This housing joins a robot's upper arm to its forearm and carries two drives. Datum: the pitch axis, along y; x forward, z up. The roll axis runs along x at y = 0, z = 100.

- Pitch reducer, from y = 76: body Ø110 to y = 33, flange Ø133 seated at y = 70, twelve M5 on Ø121.
- Pitch motor, at y = 10: pilot Ø80, four M6 on Ø100; a 28 × 40 × 7 shaft seal between the two.
- Roll reducer, from x = 151: body Ø92, flange Ø112 seated at x = 139, eight M4 on Ø102. Behind it, at x = 91 to 97, a 20 × 28 × 6 shaft seal runs on a turning cable tube.
- Roll motor, at x = 85, y = −58, z = 125: same face; its Ø55.5 pinion drives a wheel on the roll axis at x = 99 to 108.
- Stop block, on y = 76 below the pitch axis, radius 78: 1,030 N m in a crash.

An 11 mm harness passes from y = 76 to the roll axis. Peaks: 612 N m pitch, 98 roll. Grease inside. 200 yearly.

Two drives at right angles, with grease rooms and a cable way between them, make a shape for casting. I choose A356, sand cast and heat-treated to T6: light, because the shoulder carries it, and 200 a year repays a pattern but hardly a die.

The pitch side is a plate from y = 10 to 76 with a 90 mm radius. A web 14 mm thick, and 9.5 inside the motor's pilot, carries motor and seal. The roll case, x = 85 to 151, is tied to it by a gusset 20 mm thick. Beside the gusset an open bay lets the harness turn into the roll axis; it enters by a curved slot 16 wide.

The pinion's Ø60 room breaks into the reducer's bore, so both share one grease fill. A Ø42 cored pocket evens out the case's walls. Plate and chin have 1° of draft from a parting at y = 21. As drawn, the inside corners where case, gusset, plate and chin meet are sharp, and so is the one at x = 105, where the case steps back to an ear for a roll motor screw. The bay's walls run 46 mm along the pull without draft, the case's ends 129 mm, and the ear's step has none either. Before the pattern is made, those corners need 3 mm fillets, the bay 1° of draft that opens toward y = 10, and the ear 1° that thins it toward y = −108. The case's ends get their 1° in the stock that is milled off to x = 85 and 151. Both reducer bores open with 30° cones for their O-rings. The stop block gets four M6 threads and two press holes for 8 mm dowels, which take the blow.

The part in build123d (millimetres):

```python
"""Elbow housing."""

import math
from typing import NamedTuple
from build123d import *

PITCH = {3: 0.5, 4: 0.7, 5: 0.8, 6: 1, 8: 1.25, 10: 1.5, 12: 1.75, 16: 2}  # ISO 261 coarse
LEAD_IN = 0.5
DOWEL_PRESS = 0.03  # the holes that grip the stop block's dowels are reamed so much under size
SEAL_LEAD, SEAL_LEAD_ANGLE = 2, 30  # the cone that leads an O-ring into its bore
MASTER_D, MASTER_DEPTH = 6, 8  # each axis has a reamed hole on both of its links; at zero a gauge pin or bridge enters both
DRAFT = 1  # on the upright walls of the castings


class Screws(NamedTuple):
    """A set of like screws. seat, face, top and through are measured along the axis, points across it."""

    d: int
    length: float
    axis: str
    seat: float  # where the heads bear
    face: float  # where the tapped piece begins
    points: list
    top: float = None  # mouth of the counterbores
    through: float = None  # far side of a piece that is tapped right through
    kind: str = "ISO4762"

    @property
    def way(self):
        return 1 if self.face > self.seat else -1

    @property
    def thread_end(self):
        return self.seat + self.way * (self.length + 2 * PITCH[self.d]) if self.through is None else self.through

    @property
    def drill_end(self):
        return self.thread_end + self.way * 2 * PITCH[self.d]

    def moved(self, u, v):
        return self._replace(points=[(a + u, b + v) for a, b in self.points])


class Gear(NamedTuple):
    module: float
    teeth: int
    start: float
    end: float
    backlash: float = 0.06

    @property
    def radius(self):
        return self.module * self.teeth / 2

    @property
    def blank(self):
        return (self.module * (self.teeth + 2), self.start, self.end)


class Motor(NamedTuple):
    """A servo motor: its mounting face is z = 0, its shaft points to +z, its sockets look to +x."""

    width: float
    length: float
    shield: float
    pilot: float
    shaft: float
    shoulder: float
    tip: float
    sockets: tuple = ()


class Stop(NamedTuple):
    """A dog on the arm, and a block with two crush pads on the housing. Spans are in degrees, the rest are radii."""

    dog_angle: float
    dog_span: float
    nose_span: float
    pad_span: float
    wall_span: float
    foot_span: float
    hub: float
    pad: float
    wall: float
    screws: Screws

    @property
    def pad_angles(self):
        return [BLOCK_ANGLE + side * (self.nose_span + self.pad_span) / 2 for side in (-1, 1)]

    @property
    def lugs(self):
        return [polar(self.wall + PAD_LUG_SET, angle) for angle in self.pad_angles]


class Cycloid(NamedTuple):
    """A pitch joint round a cycloidal reducer."""

    body: float
    flange: float
    carrier: float
    neck: float
    case_screws: Screws
    neck_screws: Screws
    washer: tuple
    stop: Stop

    @property
    def dowel(self):
        return [(math.hypot(*self.neck_screws.points[0]), 0)]


def polar(r, angle, centre=(0, 0)):
    return (centre[0] + r * math.cos(math.radians(angle)), centre[1] + r * math.sin(math.radians(angle)))


def ring(d, count, start=0, centre=(0, 0)):
    return [polar(d / 2, start + 360 * k / count, centre) for k in range(count)]


ELBOW_RISE = 100
CLIP_REACH = 12
CLIP_TAB = 2.4
PILOT_H, MOTOR_FLANGE_T = 4.5, 10
J3_MOTOR = Motor(87, 121, 9, 80, 16, 6, 45, ((-13, -17), (13, -17)))
J4_MOTOR = Motor(87, 121, 9, 80, 14, 6, 22.5, ((-4, -108), (21, -108)))
JOINT_R = 90
CHEEK_Y = (10, 76)  # the two faces of the cheek, which is the housing's plate
REDUCER_FLOOR = 24
FLANGE_Y = (70, 85)
CARRIER_FACE = 86
INPUT_SEAL, INPUT_SEAL_Y, SEAL_SHOULDER = (28, 40, 7), 16.5, 34  # DIN 3760
ARM_FLOOR = 156
BLOCK_ANGLE = 270
STOP_Y = (85.5, 97)
PAD_LUG_SET = 1.5
J3_STOP = Stop(167.5, 13, 9, 10, 38, 98, 44, 52, 67.5, Screws(6, 16, "y", 79, CHEEK_Y[1], [polar(78, BLOCK_ANGLE + a) for a in (-43, -25, 25, 43)], top=STOP_Y[0]))
BLOCK_DOWEL, BLOCK_DOWELS = (8, 24), [polar(78, BLOCK_ANGLE + a) for a in (-34, 34)]  # J3's block is dowelled to the elbow housing
J3 = Cycloid(110, 133, 88, 80, Screws(5, 20, "y", 79.5, FLANGE_Y[0], ring(121, 12, 15), top=FLANGE_Y[1]),
             Screws(8, 90, "y", ARM_FLOOR, CARRIER_FACE, ring(60, 8, 22.5)), (8.4, 16, 1.6), J3_STOP)  # RV-25N size
ELBOW_MASTER = ((-JOINT_R, 58, 0), (1, 0, 0))
J3_MOTOR_SCREWS = Screws(6, 18, "y", CHEEK_Y[0] - MOTOR_FLANGE_T, CHEEK_Y[0], ring(100, 4, 45))
DRUM_FLOOR = (99, 102)
DRUM_SCREWS = Screws(3, 30, "y", DRUM_FLOOR[0], CHEEK_Y[1], [polar(84, a) for a in (45, 210, 330)], top=DRUM_FLOOR[1])
ELBOW_SLOT = (77, 16, 65, 140)
ELBOW_SLOT_FLOOR = 36
CASE_X, CASE_EAR = (85, 151), 20
CASE_SECTION = [(72, 56), (72, 142), (37, 176), (21, 177), (-108, 174), (-108, 48), (-70, 30), (21, 28), (32, 29)]
CASE_BEVEL = [(-108, 125), (-56, 181), (-120, 181), (-120, 125)]
ELBOW_TOP, ELBOW_BACK, GUSSET_TOP, GUSSET_Y, CHIN_Y, ELBOW_PARTING = 102, -88, 166, 56, 32, 21
BAY_X, BAY_Z = -44, 77  # the cable bay behind the J4 motor
CASE_POCKET, CASE_POCKET_D, CASE_POCKET_X = (-68, 62), 42, 130
BAY_CLIP, BAY_HEADING = (36, 28), -35
BAY_CLIP_SCREW = Screws(4, 8, "z", BAY_Z + CLIP_TAB, BAY_Z, [polar(CLIP_REACH, BAY_HEADING + 90, BAY_CLIP)])
J4_WHEEL_GEAR = Gear(1.5, 49, 99, 108)
J4_PINION_GEAR = Gear(1.5, 35, 98, 108)
J4_MOTOR_RISE = 25
J4_CENTRES = J4_WHEEL_GEAR.radius + J4_PINION_GEAR.radius
J4_MESH_ANGLE = 180 - math.degrees(math.asin(J4_MOTOR_RISE / J4_CENTRES))
J4_MOTOR_AT = polar(J4_CENTRES, J4_MESH_ANGLE)
J4_BODY, J4_FLANGE, J4_FLANGE_X, J4_FLOOR, J4_PINION_ROOM = 92, 112, 139, 97, (60, 117)  # size 25 hollow unit
J4_SEAL = (20, 28, 6)
J4_CASE_SCREWS = Screws(4, 16, "x", 146.5, J4_FLANGE_X, ring(102, 8, 22.5), top=CASE_X[1])
J4_MOTOR_HOLES = ring(100, 4, 45, J4_MOTOR_AT)
J4_MOTOR_SCREWS = Screws(6, 20, "x", CASE_X[0] - MOTOR_FLANGE_T, CASE_X[0], J4_MOTOR_HOLES[:3])
J4_SHORT_SCREW = J4_MOTOR_SCREWS._replace(length=16, points=J4_MOTOR_HOLES[3:])  # its hole stops short of the grease room
GUIDE_SCREWS = Screws(3, 8, "x", CASE_X[0] - 3, CASE_X[0], ring(38, 2, 90))
CASE_MASTER = ((140, 0, 176.5), (0, 0, -1))
GREASE_D, GREASE_L = 6, 8
ELBOW_PORTS = [((0, 28.5, -JOINT_R), (0, 0, 1), 37), ((-JOINT_R, 28.5, 0), (1, 0, 0), 37), ((104, 0, 176.5), (0, 0, -1), 34), ((104, 0, 28.5), (0, 0, 1), 30)]
CUT = Mode.SUBTRACT
CENTRE = ((0, 0),)
FROM_BASE = (Align.CENTER, Align.CENTER, Align.MIN)


def spot(axis, point, w):
    u, v = point
    return Vector({"x": (w, u, v), "y": (u, w, v), "z": (u, v, w)}[axis])


def heading(axis, way=1):
    return spot(axis, (0, 0), math.copysign(1, way))


def level(axis, w):
    return {"x": Plane.YZ.offset(w), "y": Plane.XZ.offset(-w), "z": Plane.XY.offset(w)}[axis]


def facing(axis, point, w, way=1, angle=0):
    """A place whose z runs along the axis and whose x lies at an angle across it."""
    return Plane(spot(axis, point, w), spot(axis, polar(1, angle), 0), heading(axis, way)).location


def outline(points, radius=0):
    turn = sum(a[0] * b[1] - a[1] * b[0] for a, b in zip(points, [*points[1:], points[0]]))
    face = Face(Wire.make_polygon(points if turn > 0 else points[::-1]))
    return face.fillet_2d(radius, face.vertices()) if radius else face


def between(u0, u1, v0, v1, radius=0):
    return outline([(u0, v0), (u1, v0), (u1, v1), (u0, v1)], radius)


def arc_slot(radius, width, start, end, centre=(0, 0)):
    with BuildSketch() as shape:
        with BuildLine(mode=Mode.PRIVATE) as middle:
            CenterArc(centre, radius, start, end - start)
        SlotArc(middle.wire(), width)
    return shape.sketch


def pad(axis, sketch, start, end, mode=Mode.ADD, draft=0):
    """Extrudes a sketch from one level to another; with draft it narrows on the way."""
    placed, way = level(axis, start) * sketch, heading(axis, end - start)
    if not draft:
        return extrude(placed, abs(end - start), dir=way, mode=mode)
    prism = Solid.extrude(placed.face(), way * abs(end - start))
    walls = [face for face in prism.faces() if abs(face.normal_at().dot(way)) < 0.5]
    return add(prism.draft(walls, Plane(facing(axis, (0, 0), start, end - start)), draft), mode=mode)


def rod(axis, d, start, end, points=CENTRE, mode=Mode.ADD):
    with Locations(*[facing(axis, p, start, end - start) for p in points]):
        Cylinder(d / 2, abs(end - start), align=FROM_BASE, mode=mode)


def cone(axis, d0, d1, start, end, points=CENTRE, mode=Mode.ADD):
    with Locations(*[facing(axis, p, start, end - start) for p in points]):
        Cone(d0 / 2, d1 / 2, abs(end - start), align=FROM_BASE, mode=mode)


def bore(axis, d, start, end, points=CENTRE):
    rod(axis, d, start, end, points, CUT)


def seat(axis, d, mouth, floor, points=CENTRE):
    """A bore with a lead-in chamfer."""
    bore(axis, d, mouth, floor, points)
    cone(axis, d + 2 * LEAD_IN, d, mouth, mouth + math.copysign(LEAD_IN, floor - mouth), points, CUT)


def sealed_seat(axis, d, mouth, floor, points=CENTRE, lead=SEAL_LEAD):
    """A bore whose mouth is wider than the O-ring that enters it."""
    bore(axis, d, mouth, floor, points)
    cone(axis, d + 2 * lead * math.tan(math.radians(SEAL_LEAD_ANGLE)), d, mouth, mouth + math.copysign(lead, floor - mouth), points, CUT)


def tapped(screws):
    bore(screws.axis, screws.d, screws.face, screws.thread_end, screws.points)
    if screws.through is None:
        bore(screws.axis, screws.d - PITCH[screws.d], screws.thread_end, screws.drill_end, screws.points)


def grease_ports(ports, d=GREASE_D, plug=GREASE_L):
    for at, way, depth in ports:
        with Locations(Plane(at, z_dir=way).offset(-1)):
            Cylinder(d / 2, plug + 1 + 2 * PITCH[d], align=FROM_BASE, mode=CUT)
            Cylinder((d - PITCH[d]) / 2, depth + 1, align=FROM_BASE, mode=CUT)


def master_holes(*holes):
    """Each is a place on a face, and the way into it."""
    with Locations(*[Plane(at, z_dir=way).offset(-3) for at, way in holes]):
        Cylinder(MASTER_D / 2, MASTER_DEPTH + 3, align=FROM_BASE, mode=CUT)


def reducer_seat(joint, motor, centre=(0, 0)):
    """The motor's pilot on one side of a cheek, the reducer's pocket on the other."""
    seat("y", motor.pilot, CHEEK_Y[0], CHEEK_Y[0] + PILOT_H, [centre])
    bore("y", joint.flange + 1, CHEEK_Y[1], FLANGE_Y[0], [centre])
    sealed_seat("y", joint.body, FLANGE_Y[0], REDUCER_FLOOR, [centre])
    seat("y", INPUT_SEAL[1], REDUCER_FLOOR, INPUT_SEAL_Y, [centre])
    bore("y", SEAL_SHOULDER, INPUT_SEAL_Y, CHEEK_Y[0], [centre])
    tapped(joint.case_screws.moved(*centre))
    tapped(DRUM_SCREWS.moved(*centre))


def elbow_outline():
    with BuildSketch() as shape:
        with BuildLine():
            ThreePointArc((-JOINT_R, 0), (0, -JOINT_R), (JOINT_R, 0))
            Polyline((JOINT_R, 0), (JOINT_R, GUSSET_TOP + 4), (0, ELBOW_TOP), (ELBOW_BACK, ELBOW_TOP), (-JOINT_R, 0))
        make_face()
    return shape.sketch


def cable_bay(start=0):
    with BuildPart() as bay:
        pad("y", between(BAY_X, CASE_X[0], BAY_Z, GUSSET_TOP + 40, 5), start, GUSSET_Y)
    return bay.part


def elbow_casting():
    chin = outline([(JOINT_R - 6, -2), (CASE_X[1], 28), (CASE_X[1], 40), (JOINT_R - 6, 40)])
    with BuildPart() as casting:
        for y in CHEEK_Y:
            pad("y", elbow_outline(), ELBOW_PARTING, y, draft=DRAFT)
        add(cable_bay(), mode=CUT)
        pad("x", outline(CASE_SECTION), *CASE_X)
        pad("x", outline(CASE_BEVEL), CASE_X[0] + CASE_EAR, CASE_X[1], CUT)
        for y in (CHEEK_Y[0], CHIN_Y):
            pad("y", chin, ELBOW_PARTING, y, draft=DRAFT)
    return casting.part


axis, motor = [(0, ELBOW_RISE)], [(J4_MOTOR_AT[0], J4_MOTOR_AT[1] + ELBOW_RISE)]
with BuildPart() as housing:
    add(elbow_casting())
    cone("x", CASE_POCKET_D, CASE_POCKET_D - 3, CASE_X[0] - 10, CASE_POCKET_X, [CASE_POCKET], CUT)
    reducer_seat(J3, J3_MOTOR)
    tapped(J3_MOTOR_SCREWS)
    pad("y", arc_slot(*ELBOW_SLOT), CHEEK_Y[1], ELBOW_SLOT_FLOOR, CUT)
    bore("x", J4_FLANGE + 1, CASE_X[1], J4_FLANGE_X, axis)
    sealed_seat("x", J4_BODY, J4_FLANGE_X, J4_FLOOR, axis)
    seat("x", J4_SEAL[1], J4_FLOOR, J4_FLOOR - J4_SEAL[2], axis)
    bore("x", J4_SEAL[0] + 2, CASE_X[0], J4_FLOOR, axis)
    seat("x", J4_MOTOR.pilot, CASE_X[0], CASE_X[0] + PILOT_H, motor)
    bore("x", J4_PINION_ROOM[0], CASE_X[0], J4_PINION_ROOM[1], motor)
    tapped(J4_CASE_SCREWS.moved(0, ELBOW_RISE))
    tapped(J4_MOTOR_SCREWS.moved(0, ELBOW_RISE))
    tapped(J4_SHORT_SCREW.moved(0, ELBOW_RISE))
    tapped(BAY_CLIP_SCREW)
    tapped(J3.stop.screws)
    bore("y", BLOCK_DOWEL[0] - DOWEL_PRESS, CHEEK_Y[1], STOP_Y[0] - BLOCK_DOWEL[1] - 1, BLOCK_DOWELS)
    tapped(GUIDE_SCREWS.moved(0, ELBOW_RISE))
    master_holes(ELBOW_MASTER, CASE_MASTER)
    grease_ports(ELBOW_PORTS)

result = housing.part
```
